Close the outer end of a survey aircraft's port wing.

Background: the wing is two thin skins over a spar and foam, open at its end. Datum: leading edge at that end, 1,130 from the aircraft's centre plane.
- End section: chord 184, 11% thick, 3% camber; skins 1 mm thick.
- The wing tapers straight to this end from its root, 1,030 inboard: chord 279, 12% thick, 3% camber, leading edge 79 further forward. The trailing edge is 2.3 thick all along.
- Spar and foam stop 15 inboard of the end. A wooden strip ahead of the aileron runs right to the end, with its front face at 132 of the chord.
- The aileron takes the last 45 of the chord and must swing freely.
- Half span at most 1,250.
- Air load: 15 N at 3 g. It also gets knocked when the wing is carried or leaned on a wall.
- Sun, showers, 45 °C.
- As light as is sensible; 200 a year.

The tip carries only 15 N, so it is mostly a matter of shape, weight and a good joint. It continues the wing's section for 120 mm, to a half span of 1,250. The leading edge sweeps back, the chord falls from 184 to 34 and the end rises 34.

A spigot fits inside the skins with a 0.15 bond line. It is 15 long, all that the spar leaves, and stops at 70% of the chord, or 129, short of the wooden strip. Glued above and below it has some 3,900 mm², plenty for 15 N and for knocks.

Walls are 1.3 thick. The hollow in the tip opens into the hollow spigot, so loose powder leaves through the end that is later closed by the wing. Formed sheet would need two halves and a seam along the edge that gets knocked; sintered PA12 makes the curled shape whole, and it is then painted.

CAD program (CadQuery, mm):

```python
"""Port wing tip: x outboard from the aircraft's centre plane, y aft, z up. The brief's datum, the leading edge at the wing's end, is at (1130, 440, 0)."""

import math
import cadquery as cq

GLUE = 0.15  # bond line
SEAM = 0.18  # gap between the ends of the wing's skins and the tip
ROOT_X = 100
PANEL_X = 1130
SKIN = 1


class Foil:
    def __init__(
        self,
        x,
        lead,
        trail,
        thick,  # per cent of the chord
        rise=0,
        camber=0,  # per cent of the chord
        edge=1.2,  # thickness of the trailing edge
    ):
        self.x, self.lead, self.trail, self.thick = x, lead, trail, thick
        self.rise, self.camber, self.edge = rise, camber, edge

    def __iter__(self):
        return iter((self.x, self.lead, self.trail, self.thick, self.rise, self.camber, self.edge))


CAMBER, WING_EDGE = 3, 2.3  # both skins run out to the trailing edge
WING_ROOT = Foil(ROOT_X, 361, 640, 12, 0, CAMBER, WING_EDGE)
WING_END = Foil(PANEL_X, 440, 624, 11, 0, CAMBER, WING_EDGE)
TIP_ROWS = [(1158, 443, 624, 11, 1), (1185, 452, 625, 10.5, 5), (1208, 473, 627, 10, 12), (1228, 508, 630, 9.5, 21),
            (1242, 552, 632, 9, 29), (1250, 600, 634, 9, 34)]  # x, leading edge, trailing edge, thickness, rise
TIP_SPIGOT, TIP_WALL = 15, 1.3


def curve(points):
    return cq.Edge.makeSpline(points, parameters=[float(k) for k in range(len(points))])


def closed(*runs):
    """A wire through each run of points in turn, with straight lines between the runs."""
    edges = []
    for run, following in zip(runs, runs[1:] + runs[:1]):
        edges.append(curve(run))
        if (run[-1] - following[0]).Length > 1e-6:
            edges.append(cq.Edge.makeLine(run[-1], following[0]))
    return cq.Wire.assembleEdges(edges)


def foil_point(row, v, depth=0):
    """A point of a four-digit section: v runs from -1 at the lower trailing edge through 0 at the nose to 1."""
    def skin(v):
        u, chord = 1 - math.cos(v * math.pi / 2), row.trail - row.lead
        half = row.thick / 20 * (0.2969 * math.sqrt(u) - 0.126 * u - 0.3516 * u ** 2 + 0.2843 * u ** 3 - 0.1036 * u ** 4)
        mean = row.camber / 100 * (1 - ((u - 0.4) / (0.4 if u < 0.4 else 0.6)) ** 2)
        return cq.Vector(row.x, row.lead + chord * u, row.rise + chord * mean + math.copysign(chord * half + row.edge / 2 * u, v))

    along = (skin(min(v + 1e-4, 1)) - skin(max(v - 1e-4, -1))).normalized()
    return skin(v) + cq.Vector(0, along.z, -along.y) * depth


def round_nose(share):
    return math.acos(1 - share) * 2 / math.pi


def foil_run(row, start, end, depth=0, count=14):
    return [foil_point(row, start + (end - start) * k / count, depth) for k in range(count + 1)]


def foil_wire(row, depth=0, upto=1):
    return closed(foil_run(row, -round_nose(upto), round_nose(upto), depth, 28))


def foil_cell(row, depth, start, end):
    """The room between the skins, from one share of the chord to another."""
    a, b = round_nose(start), round_nose(end)
    return closed(foil_run(row, a, b, depth, 8), foil_run(row, -b, -a, depth, 8))


def between(first, last, x):
    share = (x - first.x) / (last.x - first.x)
    return Foil(*(a + (b - a) * share for a, b in zip(first, last)))


def wing_row(x):
    return between(WING_ROOT, WING_END, x)


def wing_piece(x0, x1, depth, upto=1):
    return cq.Solid.makeLoft([foil_wire(wing_row(x), depth, upto) for x in (x0, x1)], True)


def wing_cell(x0, x1, depth, start, end):
    return cq.Solid.makeLoft([foil_cell(wing_row(x), depth, start, end) for x in (x0, x1)], True)


def make_port_wing_tip():
    """A piece of its own, bonded into the skins"""
    rows = [wing_row(PANEL_X + SEAM), *(Foil(*row, CAMBER, 1.6) for row in TIP_ROWS)]
    hollow = [foil_cell(row, TIP_WALL, 0.05, 0.85) for row in (wing_row(PANEL_X + 3), *rows[1:5])]
    return (
        cq.Workplane(obj=cq.Solid.makeLoft([foil_wire(row) for row in rows]))
        .union(cq.Workplane(obj=wing_piece(PANEL_X - TIP_SPIGOT, PANEL_X + 2, SKIN + GLUE, 0.7)))
        .cut(cq.Workplane(obj=cq.Solid.makeLoft(hollow)))
        .cut(cq.Workplane(obj=wing_cell(PANEL_X - TIP_SPIGOT - 1, PANEL_X + 5, SKIN + GLUE + TIP_WALL, 0.07, 0.66)))
    )


result = make_port_wing_tip()
```
